In a robot's shoulder joint this part holds the motor in line with the reducer. Depths are from the reducer's rear face.

- Reducer: a 99.96 mm pilot stands out 12 mm. Eight M6 screws on a 125 mm circle come through it and end in the housing.
- Housing: a web, 6 to 20 mm deep, has a 112 mm bore and the M6 threads. In front of it the housing is 138.2 mm inside. Behind it the housing is 138 mm inside, and cables must pass there.
- Front rotor bearing: 42 mm outside, 7 mm wide, front face at 17 mm; bonded in, as it alone locates the rotor endwise.
- Stator: 100 mm outside, from 27 to 73 mm; bonded in; peak torque 5.4 N m. Its heat must get out.
- Rear cover: seats at 80 mm, centred by a 100.02 mm spigot, with three M3 screws on a 106 mm circle, one of them midway between two of the M6 screws.
- 50 a year.

One turned piece in 6061-T6 locates reducer, bearing and stator on a common axis, and leads the motor's heat into the housing.

A 6 mm flange, 137.5 mm across, fills the gap between reducer and web. The eight M6 screws pass it in 6.6 mm holes, so they clamp all three pieces at once. In front, a 100 mm bore takes the reducer's pilot. Behind, the body is 111.88 mm in the 112 mm web. That leaves 13 mm all round for cables.

A 9 mm cross wall holds the bearing in a 42.02 mm seat, against a 2 mm lip. The lip stops it forward only; retaining compound in the seat keeps it from moving back. The stator slides into a 100.06 mm bore as far as a 2 mm ledge. The bond sees less than 0.01 MPa at peak torque, so 0.03 mm of adhesive a side is ample.

The barrel's wall is 5.9 mm, enough for three M3 threads in its end. The same bore centres the rear cover.

The model, in OpenSCAD:

```openscad
// Large carrier. The reducer's rear face is z = 48, and depths run from there toward +z.

$fn = 96;
eps = 0.01;

CARRIER_PLAY = 0.12;
GLUE_PLAY = 0.06;
LEAD = 0.5;
LIP = 2;
POST_ANGLE = 15;
STANDOFF_ANGLE = 60;
BEARING_PLAY = 0.02;

flange_d = 138;
flange_z = 48;
spline_d = 100;
web_z = 54;

pcd = 125;
bolt_count = 8;
bolt_clear = 6.6;  // M6

outer = 112;
wall = 63;
end = 128;

bearing_d = 42;  // 6806
race_w = 7;
front_race = wall + LIP;
race = bearing_d + BEARING_PLAY;

stator_d = 100;
stator_z = 75;
stator = stator_d + GLUE_PLAY;

standoff_r = (outer + stator_d) / 4;
standoff_d = 3;
standoff_pitch = 0.5;

function toward(p, q, c) = p + c * (q - p) / norm(q - p);

// Corners (r, z), with a chamfer where a third number gives its size.
function broken(points) =
    let (n = len(points), corners = [for (p = points) [p[0], p[1]]])
    [for (i = [0 : n - 1])
        each len(points[i]) > 2
            ? [for (k = [n - 1, 1]) toward(corners[i], corners[(i + k) % n], points[i][2])]
            : [corners[i]]];

// A turned piece, from its half section: corners as (diameter, z, chamfer).
module turned(points) {
    rotate_extrude($fn = 288)
        polygon(broken([for (p = points)
            len(p) > 2 ? [p[0] / 2, p[1], p[2]] : [p[0] / 2, p[1]]]));
}

module circle_of(r, count, start = 0) {
    for (k = [0 : count - 1])
        rotate([0, 0, start + 360 * k / count])
            translate([r, 0, 0])
                children();
}

module rod(d, z0, z1) {
    translate([0, 0, z0])
        cylinder(d = d, h = z1 - z0);
}

module drill(d, depth) {
    rod(d, -depth, eps);
}

// A blind thread, with the tap drill three pitches deeper.
module tap(d, pitch, depth) {
    drill(d, depth);
    drill(d - pitch, depth + 3 * pitch);
}

module carrier() {
    difference() {
        turned([
            [spline_d, flange_z, LEAD],
            [flange_d - 0.5, flange_z, LEAD],
            [flange_d - 0.5, web_z, LEAD],
            [outer - CARRIER_PLAY, web_z],
            [outer - CARRIER_PLAY, end, LEAD],
            [stator, end, LEAD],
            [stator, stator_z],
            [stator - 4, stator_z],
            [stator - 4, front_race + race_w],
            [race, front_race + race_w, 0.3],
            [race, front_race],
            [race - 3, front_race],
            [race - 3, wall],
            [spline_d, wall]
        ]);

        // reducer bolts
        circle_of(pcd / 2, bolt_count, POST_ANGLE + 120 + 180 / bolt_count)
            rod(bolt_clear, flange_z - eps, web_z + eps);

        // standoff places
        translate([0, 0, end])
            circle_of(standoff_r, 3, STANDOFF_ANGLE)
                tap(standoff_d, standoff_pitch, 7);
    }
}

carrier();
```
